A robot's upper arm swings in a fork. The reducer drives one side; this part is the pivot on the other, and the cable harness passes through it.

Measure inward from the fork wall's outer seat:
- The wall is 6 mm thick, with a 66 mm bore and four M4 threads on a 77 mm circle, at 45° to the vertical.
- Above the bore a boss for a stop pin stands on the seat. Its flat underside is 33.8 mm from the axis.
- A 50 × 65 × 7 mm ball bearing is pressed into the arm, from 7.5 to 14.5 mm. Its inner ring must float lengthwise, pushed by a wave washer that works at 1.5 mm.
- The harness needs a plastic sleeve of 42 mm outside diameter, held from the outside by two M3 screws, 52 mm apart on the horizontal.

The bearing's radial load reaches 4.6 kN when the arm is driven against the stop pin. We build 1,500 a year.

The harness sets the size: a 42 mm bore inside a 50 mm journal leaves a 4 mm wall. That is ample. 4.6 kN at 5 mm from the journal's root, over a section modulus of 6,160 mm³, gives 4 MPa.

C45 gives the sliding ring a hard-wearing seat. Journal, pilot and flange are turned in one chucking, so that the pivot stays in line with the fork's bore. The journal is 0.02 mm under size, and the ring can float. A 55 mm shoulder stands 1.5 mm from the ring and backs the wave washer.

The 65.96 mm pilot enters the wall by 4 of its 6 mm. A 3 mm flange, 86 mm across, takes the four M4 screws. Its top is milled flat at 33.3 mm from the axis, which clears the stop boss by 0.5 mm and lets the flange go on only one way round. Two M3 threads beside the bore hold the sleeve.

CAD program (build123d, mm):

```python
"""J2 trunnion."""

import math
from typing import NamedTuple
from build123d import *

STOCK = 1.5  # a pocket is cleared to twice this height, unless told
FIT = 0.04  # play of a pilot, taken off the shaft
CLOSE = 0.02  # the same where it centres a gear or a bearing, H7/h6
PITCH = {2.5: 0.45, 3: 0.5, 4: 0.7, 5: 0.8, 6: 1, 8: 1.25}
CLEARANCE = {2.5: 2.9, 3: 3.4, 4: 4.5, 5: 5.5, 6: 6.6, 8: 9, 10: 11}
CHEEK_IN = 55
CHEEK_FLOOR = 61


class Stop(NamedTuple):
    """A stepped pin in the fork, whose end runs in a track of the link: first its urethane buffer meets the track's end, then its steel collar."""
    d: float
    collar: float
    buffer: float
    nose: float
    buffer_length: float
    radius: float
    angle: float
    tip_x: float
    head_x: float


class Pivot(NamedTuple):
    """Hollow trunnion with its ball bearing and the stop beside it; x counts from the middle of the arm."""
    journal: float
    outside: float
    pilot: float
    bore: float
    flange: float
    pcd: float
    screw: float
    seat_x: float
    bearing_x: float
    fork_x: float
    stop: Stop


J2_PIVOT = Pivot(50, 65, 66, 42, 86, 77, 4, CHEEK_FLOOR, 46.5, CHEEK_IN, Stop(16, 13.5, 15, 10, 11, 44.5, 90, 38, 70))
PIVOT_WIDTH, PIVOT_PILOT, PIVOT_FLANGE = 7, 4, 3
PIVOT_FLOAT = 1.5  # the reducer alone locates a link along its axis; a wave washer fills this gap behind the support bearing


class Side(NamedTuple):
    """A face to work from: u and v lie in it, up points away from the metal."""
    origin: Vector
    u: Vector
    v: Vector
    up: Vector

    def at(self, u=0, v=0, w=0):
        return self.origin + self.u * u + self.v * v + self.up * w

    def raised(self, w):
        return self._replace(origin=self.at(w=w))

    def place(self, u=0, v=0, w=0):
        return Plane(self.at(u, v, w), x_dir=self.u, z_dir=self.up).location


def at_y(y=0, way=1):
    return Side(Vector(0, y, 0), Vector(1, 0, 0), Vector(0, 0, 1), Vector(0, way, 0))


def at_z(z=0, way=1):
    return Side(Vector(0, 0, z), Vector(1, 0, 0), Vector(0, 1, 0), Vector(0, 0, way))


def polar(r, angle, centre=(0, 0)):
    return centre[0] + r * math.cos(math.radians(angle)), centre[1] + r * math.sin(math.radians(angle))


def ring(pcd, angles, centre=(0, 0), first=0):
    """A bolt circle, by its angles or by their number."""
    return [polar(pcd / 2, a, centre) for a in ([first + 360 * k / angles for k in range(angles)] if isinstance(angles, int) else angles)]


def span(u0, u1, v0, v1, r=0):
    return [(u0, v0, r), (u1, v0, r), (u1, v1, r), (u0, v1, r)]


def oblong(size, r=0, centre=(0, 0)):
    return span(centre[0] - size[0] / 2, centre[0] + size[0] / 2, centre[1] - size[1] / 2, centre[1] + size[1] / 2, r)


def pair(pitch, centre=(0, 0)):
    return [(centre[0] + way * pitch / 2, centre[1]) for way in (-1, 1)]


def outline(side, corners, w=0):
    """A closed wire through corners (u, v) or (u, v, radius)."""
    points, bends = [side.at(*c[:2], w) for c in corners], []
    for k, (here, corner) in enumerate(zip(points, corners)):
        r = corner[2] if len(corner) > 2 else 0
        back, on = (points[k - 1] - here).normalized(), (points[(k + 1) % len(points)] - here).normalized()
        half = math.radians(back.get_angle(on)) / 2
        bends.append((here + back * (r / math.tan(half)), here + (back + on).normalized() * (r / math.sin(half) - r), here + on * (r / math.tan(half))) if r else (here,))
    edges = []
    for bend, following in zip(bends, bends[1:] + bends[:1]):
        if len(bend) > 1:
            edges.append(Edge.make_three_point_arc(*bend))
        if (following[0] - bend[-1]).length > 1e-6:
            edges.append(Edge.make_line(bend[-1], following[0]))
    return Wire(edges)


def prism(side, corners, w0, w1):
    return Solid.extrude(Face(outline(side, corners, w0)), side.up * (w1 - w0))


def rod(side, d, w0, w1, centre=(0, 0)):
    return Solid.make_cylinder(d / 2, abs(w1 - w0), Plane(side.at(*centre, min(w0, w1)), x_dir=side.u + side.v * 0.1, z_dir=side.up))


def stepped(steps, way=1, edge=0.3):
    """Half section (r, z) of steps (diameter, from, to), with each outer edge broken; way is -1 in a bore."""
    points = []
    for k, (d, z0, z1) in enumerate(steps):
        r = d / 2
        before, after = (way * (d - steps[j][0]) > 0 if 0 <= j < len(steps) else True for j in (k - 1, k + 1))
        points += [(r - way * edge, z0), (r, z0 + edge)] if before else [(r, z0)]
        points += [(r, z1 - edge), (r - way * edge, z1)] if after else [(r, z1)]
    return points


def turned(outer, inner=()):
    """The section of a turned piece, to revolve about z."""
    return Face(outline(at_y(), [*outer, *(inner[::-1] or [(0, outer[-1][1]), (0, outer[0][1])])]))


class Pocket(NamedTuple):
    """A milled floor at side, cleared to rise above it. land is not used here."""
    name: str
    side: Side
    corners: list
    rise: float = 2 * STOCK
    land: float = 0

    def solids(self):
        return [prism(self.side, self.corners, 0, self.rise)]


class Holes(NamedTuple):
    """Holes from side: drill, flat (a counterbore), ream or tap. above: metal that stands over the side."""
    name: str
    side: Side
    points: list
    d: float
    depth: float
    kind: str = "tap"
    above: float = 0

    def solids(self):
        tap_drill = [rod(self.side, self.d - PITCH[self.d], -self.depth - 2 * PITCH[self.d], -1, p) for p in self.points] if self.kind == "tap" else []
        return [rod(self.side, self.d, -self.depth, self.above, p) for p in self.points] + tap_drill


def removed(cuts):
    return [solid for cut in cuts for solid in cut.solids()]


def sleeve_screws(d, centre=(0, 0)):
    return pair(d + 10, centre)


class Turning(NamedTuple):
    """Outside and bore as half sections about z, what is drilled or milled afterwards, and the grooves."""
    outer: list
    inner: list
    cuts: list = []
    grooves: list = []


def trunnion(pivot):
    """z = 0 is the face of its flange that bears on the fork, and z points outward. A flat clears the stop pin's boss, and clocks it."""
    tip, top, way = pivot.bearing_x - pivot.seat_x, at_z(PIVOT_FLANGE), math.copysign(1, 180 - pivot.stop.angle)
    shoulder, flat = tip + PIVOT_WIDTH + PIVOT_FLOAT, pivot.pilot / 2 + 0.3
    outer = stepped([(pivot.journal - CLOSE, tip, shoulder), (pivot.journal + 5, shoulder, -PIVOT_PILOT),
                     (pivot.pilot - FIT, -PIVOT_PILOT, 0), (pivot.flange, 0, PIVOT_FLANGE)], edge=0.4)
    return Turning(outer, stepped([(pivot.bore, tip, PIVOT_FLANGE)], -1, 1), [
        Holes("screws", top, ring(pivot.pcd, 4, first=45), CLEARANCE[pivot.screw], PIVOT_FLANGE + 0.5, "drill"),
        Holes("sleeve screws", top, sleeve_screws(pivot.bore), 3, 4.5),
        Pocket("flat", at_z(-0.5), oblong((pivot.pilot + 10, 13), 5, (0, way * (flat + 6.5))), PIVOT_FLANGE + 1)])


pivot = J2_PIVOT
turning = trunnion(pivot)

with BuildPart() as part:
    revolve(turned(turning.outer, turning.inner), Axis.Z)
    if turning.cuts:
        add(removed(turning.cuts + turning.grooves), mode=Mode.SUBTRACT)

result = part.part
```
